A positioner sits over a fixed round steel hub, and one screw must lock it against turning.

Heights are from the platform, radii from the hub's axis. The hub's flank is an overhanging cone at 60° to the platform, 58 mm across at 6 mm height and narrower below. The screw lies level and radial, 3.65 mm up. Its M4 thread in the surrounding ring runs from radius 31.4 to 41.4 mm, followed by a 4.2 mm clearance hole to 50 mm. There an open niche begins, 9 mm wide, with the platform below and a plate at 7 mm above.

The user has a 3 mm hex key. About 350 N of thrust holds the worst knock. Don't scar the hub. Backed off by 3.5 mm, the point must lie beyond radius 31.2 mm, so the positioner lifts off. Saline may drip here. We need 300 a year.

Brass is softer than the steel hub, so any mark is left on the screw. Nickel plating protects it from saline, but nickel is harder than the hub and could scar it, so the nose must be masked and stay bare brass. It is turned from bar, and the hex is broached.

The point is a cone at 60° to the axis, the same angle as the flank, so it bears along a line. Its flat tip stands at radius 27.9 mm when tight. Five turns of 0.7 mm take it to 31.4 mm, clear of the hub.

The nose is 3 mm across and carries 350 / 7.1 = 49 MPa. The flank touches only the cone's upper side, on average 1 mm off the axis, which adds up to 350 × 1 / 2.65 = 132 MPa of bending. The sum, 181 MPa, stays well below the 310 MPa or so at which half-hard free-cutting brass yields. The thread ends 15 mm from the tip, which fills the ring's whole 10 mm of thread when tight. A plain shank follows.

The head is 6 mm across, because only 7 mm lies between platform and plate. Its underside stops 1.9 mm short of the niche's floor, so all the thrust goes to the cone. A 2 mm deep socket takes the key, with 0.5 mm below it for the broach's chips.

The part in FreeCAD (millimetres):

```python
"""Swivel clamp screw. Its brass cone lies on the hub's near flank. Half a turn frees the swivel; after five the manipulator lifts off.

Here z runs along the screw's axis, from 0 at the tip to the head."""

import FreeCAD as App
import Part
from FreeCAD import Vector
from math import cos, radians, sin, tan

LEAD_IN = 0.3  # chamfer round the head's outer end
HUB_ANGLE = 60
CLAMP_D = 4
CLAMP_L = 24
CLAMP_TIP_D, CLAMP_NOSE_D, CLAMP_NOSE_L = 1, 3, 2.5
CLAMP_HEAD_D, CLAMP_HEAD_H, CLAMP_KEY, CLAMP_SOCKET, CLAMP_CHIP_ROOM = 6, 4, 3, 2, 0.5


def disc(d, z, at=(0, 0)):
    return Part.makeCylinder(d / 2, z[1] - z[0], Vector(*at, z[0]))


def section(profile):
    """Half section of a turned piece, from (diameter, z) corners."""
    points = [Vector(d / 2, 0, z) for d, z in profile]
    return Part.Face(Part.makePolygon(points + points[:1]))


def clamp_profile():
    cone, top = (CLAMP_NOSE_D - CLAMP_TIP_D) / 2 / tan(radians(HUB_ANGLE)), CLAMP_L + CLAMP_HEAD_H
    return [
        (CLAMP_TIP_D, 0), (CLAMP_NOSE_D, cone), (CLAMP_NOSE_D, CLAMP_NOSE_L), (CLAMP_D, CLAMP_NOSE_L + (CLAMP_D - CLAMP_NOSE_D) / 2),
        (CLAMP_D, CLAMP_L), (CLAMP_HEAD_D, CLAMP_L), (CLAMP_HEAD_D, top - LEAD_IN), (CLAMP_HEAD_D - 2 * LEAD_IN, top),
    ]


def hex_socket(across, top, depth):
    r = across / 2 / cos(radians(30))
    points = [Vector(r * cos(radians(a)), r * sin(radians(a)), top) for a in range(0, 360, 60)]
    key = Part.Face(Part.makePolygon(points + points[:1]))
    return key.extrude(Vector(0, 0, -depth))


top = CLAMP_L + CLAMP_HEAD_H
part = section([(0, 0), *clamp_profile(), (0, top)]).revolve(Vector(0, 0, 0), Vector(0, 0, 1), 360)
part = part.cut(hex_socket(CLAMP_KEY, top, CLAMP_SOCKET))
part = part.cut(disc(CLAMP_KEY, (top - CLAMP_SOCKET - CLAMP_CHIP_ROOM, top)))  # room for the broach's chips

result = part.removeSplitter()
Part.show(result)
```
